Air enters a finger's bellows through a fitting that also takes the bellows' whole push. This part anchors the fitting to a webbing strip. Datum: middle of the fitting's foot on the strip's face, y toward the fingertip, z away from the strip, sizes in mm.

- Foot: PVC, 11.6 wide, 10.4 long, sole at z = 2. It is fixed for good.
- Push: 17 N toward −y, along an axis at z = 12.5.
- First fold: a disc 18 across on that axis, from y = 6.
- The fitting's round body comes down to z = 5.5.
- Strip: 12 wide and 1 thick, ending at y = −21.6 or farther back; it lies on soft cloth and can be sewn.
- 120,000 a year.

The push acts high above a soft base, so tipping decides the shape: 17 N × 13 mm to the strip's middle is about 220 N mm. A short seat would rock into the cloth. I give it a 14 mm tail that presses on the strip behind, while a 3 mm flange holds in front. Over the 28 mm from the front stitches to the tail's end, that leaves 8 N on the stitches.

Both flanges are 1.5 mm thick. A 2 mm rib runs down the tail, so the tail does not simply bend, and leaves room to sew on both sides.

The pocket, 11.7 × 10.5 mm with a 2 mm floor, takes the foot for solvent welding, so the seat is moulded in PVC. Its walls reach 4.4 mm. The front wall would touch the first fold, whose lowest point is at 3.5 mm, so a notch 9 mm wide takes it down to 3.4 mm.

CAD program (build123d, mm):

```python
"""Inlet seat. Its tail is sewn on along both sides of the rib."""

from build123d import *

LOW = (Align.CENTER, Align.CENTER, Align.MIN)
CUT = Mode.SUBTRACT
WEBBING, WEBBING_W = 1, 12
SEAT_W, SEAT_L, SEAT_H, SEAT_FLOOR = 16, 8.4, 3.4, 1
FLANGE_L, FLANGE_T, END_FLANGE_T = 3, 1, 1.5  # every seat is sewn on by a flange at each end
TAIL_L, TAIL_RIB = 14, 2  # the inlet's seat has a long, ribbed one, against tipping
FOLD_NOTCH = 9  # the wall toward the bellows is notched for the nearest fold
FOOT_W, FOOT_L, FOOT_PLAY = 11.6, 6, 0.05  # a foot is solvent-welded into its seat
END_FOOT_L = 10.4  # under the air fitting, which takes the bellows' thrust


def make_seat(foot=FOOT_L, behind=FLANGE_L, flange=FLANGE_T, raised=0):
    half = (foot + SEAT_L - FOOT_L) / 2
    with BuildPart() as seat:
        with BuildSketch():
            RectangleRounded(SEAT_W, 2 * half, 1)
        extrude(amount=SEAT_H + raised, taper=1)
        with BuildSketch():
            with Locations((0, (FLANGE_L - behind) / 2)):
                RectangleRounded(WEBBING_W, behind + 2 * half + FLANGE_L, 0.9)
        extrude(amount=flange, taper=1)
        with BuildSketch(Plane.XY.offset(SEAT_FLOOR + raised)):
            Rectangle(FOOT_W + 2 * FOOT_PLAY, foot + 2 * FOOT_PLAY)
        extrude(amount=SEAT_H, taper=-1, mode=CUT)
    return seat.part


def thrust_seat(behind, folds):
    """The seat at an end of the bellows. folds: the way along Y that they lie."""
    with BuildPart() as seat:
        add(make_seat(END_FOOT_L, behind, END_FLANGE_T, WEBBING))
        with Locations((0, folds * END_FOOT_L / 2, SEAT_H)):
            Box(FOLD_NOTCH, SEAT_L, WEBBING, align=LOW, mode=CUT)
    return seat.part


wall = (END_FOOT_L + SEAT_L - FOOT_L) / 2 - 0.5
with BuildPart() as seat:
    add(thrust_seat(TAIL_L, 1))
    with BuildSketch(Plane.YZ):
        Polygon((-wall, 0), (-wall, SEAT_H + WEBBING), (-wall - TAIL_L / 4, SEAT_H + WEBBING), (0.5 - wall - TAIL_L, END_FLANGE_T), (0.5 - wall - TAIL_L, 0), align=None)
    extrude(amount=TAIL_RIB / 2, both=True)

result = seat.part
```
